A cover is needed over each drive wheel of an indoor robot, 800 a year, to keep thrown water and dirt off the electronics. Taking the robot's centreline, the wheel's axle and the base plate's top as datum, the 170 mm wheel fills 109.5 to 172 mm outboard, has its centre 38 mm below the plate and can rise 26 mm; the plate's opening starts 106 mm outboard and reaches 90 mm fore and aft; within 65 mm fore and aft it runs on inboard to 61 mm, for the axle block. Two M6 studs stand up 160 mm outboard, 102 mm fore and aft, a steel bridge ends at 106 mm, the shell's inside lies at 177 mm and closes the outer side, and an electronics tray hangs 85 mm above the plate.

The risen wheel sets the roof: its top reaches 85 − 38 + 26 = 73 mm above the plate, so the roof's inside is at 78 mm. The end walls stand 90 mm from the axle, again 5 mm clear.

Inboard there is little room. A wall between 107 and 108 mm passes the bridge by 1 mm and the wheel by 1.5 mm, which only thin sheet can do. With no load but spray, 1 mm 5052-H32 is enough, and the bare alloy stands up to wet floors. The wall does not close the axle block's opening, which runs on beneath it: splashes can come up there and leave through the bridge's open inboard end, 62 mm from the centreline, through the 28 mm wide slot in its top, where the suspension's 20 mm rubber buffer moves, and through the 1 mm between bridge and wall. Two sheets are therefore asked of the bridge's designer. One of 1 mm 5052-H32, 156 mm long and 50 mm high, closes that end. Aluminium tape 25 mm wide holds it to the bridge's top and legs and, with 10 mm of its width on the plate, seals its foot, since the plate's opening starts 1 mm further inboard than the bridge. The other, a 1 mm rubber sheet 44 mm wide, glued under the bridge's top from 70 mm outboard to the wall, with a 22 mm hole for the buffer, closes the slot. The same tape closes the rest of the gap between bridge and wall once bridge and arch are bolted down.

One laser-cut blank folds into a hat with an inner wall. Small gaps at the corners let the bends form without welding. They measure 2 mm each way, run the wall's full height and would let splashes through, so aluminium tape 25 mm wide, its upper end folded over the roof, closes them from outside before the arch is fitted. The outer side stays open and stops 1 mm from the shell. Feet reach out to 112 mm with one 7 mm hole each for the studs. Front and rear are alike, so the same part, turned round, fits the other side. The model below holds only the folded arch: the tape goes on at assembly, and the two sheets belong to the bridge. Without them the arch alone does not keep splashes off the electronics.

CAD program (CadQuery, mm):

```python
"""Wheel arch."""

import cadquery as cq

WIDTH = 360
SIDE = WIDTH / 2
SKIRT_Z = 119
SKIN = 3
SEAM, SHELL_PLAY = 0.3, 0.5  # from the plate's top up to the inner wall's edge, and round the frame
IN_SIDE = SIDE - SKIN
ARCH_T = 1
BASE_T = 4
BASE_TOP = SKIRT_Z + BASE_T
FRAME_SIDE = IN_SIDE - SHELL_PLAY
WHEEL_D = 170
SHOULDER_X = 103
TRAVEL = 26
BLOCK_W = 38
ROD_X = SHOULDER_X - BLOCK_W / 2
BRIDGE_FOOT = 112
WHEEL_WAY_X, WHEEL_WAY_HALF = SHOULDER_X + 3, WHEEL_D / 2 + 5
ARCH_Z = WHEEL_D + TRAVEL + 5
HOUSING_STUDS = [(x, y) for y in (102, -102) for x in (ROD_X - 11, ROD_X + 11, 160)]


def block(x0, x1, width, z0, z1):
    """A block from x0 to x1 and from z0 to z1, centred on y = 0."""
    return cq.Workplane(origin=(x0, 0, z0)).box(x1 - x0, width, z1 - z0, centered=(False, True, False))


# The relief leaves the two inboard corners open; aluminium tape closes them from outside
half, top, wall, relief = WHEEL_WAY_HALF, ARCH_Z - BASE_TOP, WHEEL_WAY_X + 2 * ARCH_T, 2 * ARCH_T
start, end = wall + relief, FRAME_SIDE - SHELL_PLAY

# The bends at the feet, without the flanges' outer edges
bends = cq.selectors.BoxSelector((start, -half - 2 * ARCH_T, -ARCH_T), (end, half + 2 * ARCH_T, 2 * ARCH_T))

hood = block(start, end, 2 * (half + ARCH_T), 0, top + ARCH_T).edges("|X and >Z").fillet(2 * ARCH_T)
wheel_way = block(start, end, 2 * half, 0, top).edges("|X and >Z").fillet(ARCH_T)
arch = (
    block(start, end, 2 * BRIDGE_FOOT, 0, ARCH_T)
    .union(hood)
    .edges("|X").edges(bends).edges(">Z").fillet(ARCH_T)
    .cut(wheel_way)
    .edges("|X and <Z").edges(bends).fillet(2 * ARCH_T)
)

# Inner wall, with a lip under the top of the arch
wall_width = 2 * (half - relief)
inner_wall = (
    block(wall - ARCH_T, wall + 10, wall_width, SEAM, top + ARCH_T)
    .edges("|Y and <X and >Z").fillet(2 * ARCH_T)
    .cut(block(wall, wall + 10, wall_width, SEAM, top).edges("|Y and <X and >Z").fillet(ARCH_T))
)

studs = (
    cq.Workplane("XY")
    .pushPoints([(x, y) for x, y in HOUSING_STUDS if x > SHOULDER_X])
    .circle(7 / 2)
    .extrude(ARCH_T, both=True)
)

result = arch.union(inner_wall).cut(studs)
```
